Design the vane that tells a slotted light switch that a slide is near its end. One design serves four slides, 1,200 pieces a year.

Datum: the slide's end face (x = 0, x in the direction of travel), the middle of the switch's slot (y = 0), and the line of the fixing threads (z = 0).
- Two M3 threads, 5.5 mm deep, at y = 9.5 and 16.5.
- At the end of travel the switch's light beam is at x = 12. It should trip 6 to 10 mm before that end.
- The slot is 5 mm wide. On the shallowest of the four slides its mouth is at z = -1.75, and the vane must dip at least 4.5 mm into it.
- Keep between z = -7.7, where a guide rail passes, and z = 3.7, under a cover. A belt runs at y = 20.6. Keep x under 24.

Speed is up to 600 mm/s; the vane touches nothing. Some metal dust.

The vane carries no load. It has to be opaque, flat and cheap, so it is 1.5 mm DC01 sheet, cut by laser, bent once to an L and zinc plated.

The blade is 20 mm long. With the beam at 12 mm, it trips 8 mm before the end of travel. In the 5 mm slot it has 1.75 mm on each side, which covers the scatter of a bend and two clearance holes.

Height is the tight direction. The strip is 9.5 mm wide, from z = 2.75 down to -6.75. That dips 5 mm into the shallowest slot and still clears the guide rail by 1 mm.

The foot ends at y = 19.5, about 1 mm short of the belt. This leaves 1.3 mm of metal outside the second 3.4 mm hole, enough for a part that weighs a few grams.

The part in CadQuery (millimetres):

```python
"""Flag. The blade runs along x; the screws are at z = 0."""

import cadquery as cq

CLEAR = {3: 3.4, 4: 4.5, 5: 5.5, 6: 6.6}
SHEET = 1.5
WEB_T = 5.5
FLAG_L, FLAG_FOOT, FLAG_H, FLAG_SCREWS = 20, 19.5, 9.5, (9.5, 16.5)

angle = [
    (0, -SHEET / 2),
    (FLAG_L, -SHEET / 2),
    (FLAG_L, SHEET / 2),
    (SHEET, SHEET / 2),
    (SHEET, FLAG_FOOT),
    (0, FLAG_FOOT),
]

flag = (
    cq.Workplane("XY", origin=(0, 0, WEB_T / 2))
    .polyline(angle)
    .close()
    .extrude(-FLAG_H)
    .edges("<X and <Y")
    .fillet(2 * SHEET)
    .edges(cq.selectors.NearestToPointSelector((SHEET, SHEET / 2, (WEB_T - FLAG_H) / 2)))
    .fillet(SHEET)
)

screws = (
    cq.Workplane("YZ")
    .pushPoints([(y, 0) for y in FLAG_SCREWS])
    .circle(CLEAR[3] / 2)
    .extrude(SHEET)
)

result = flag.cut(screws)
```
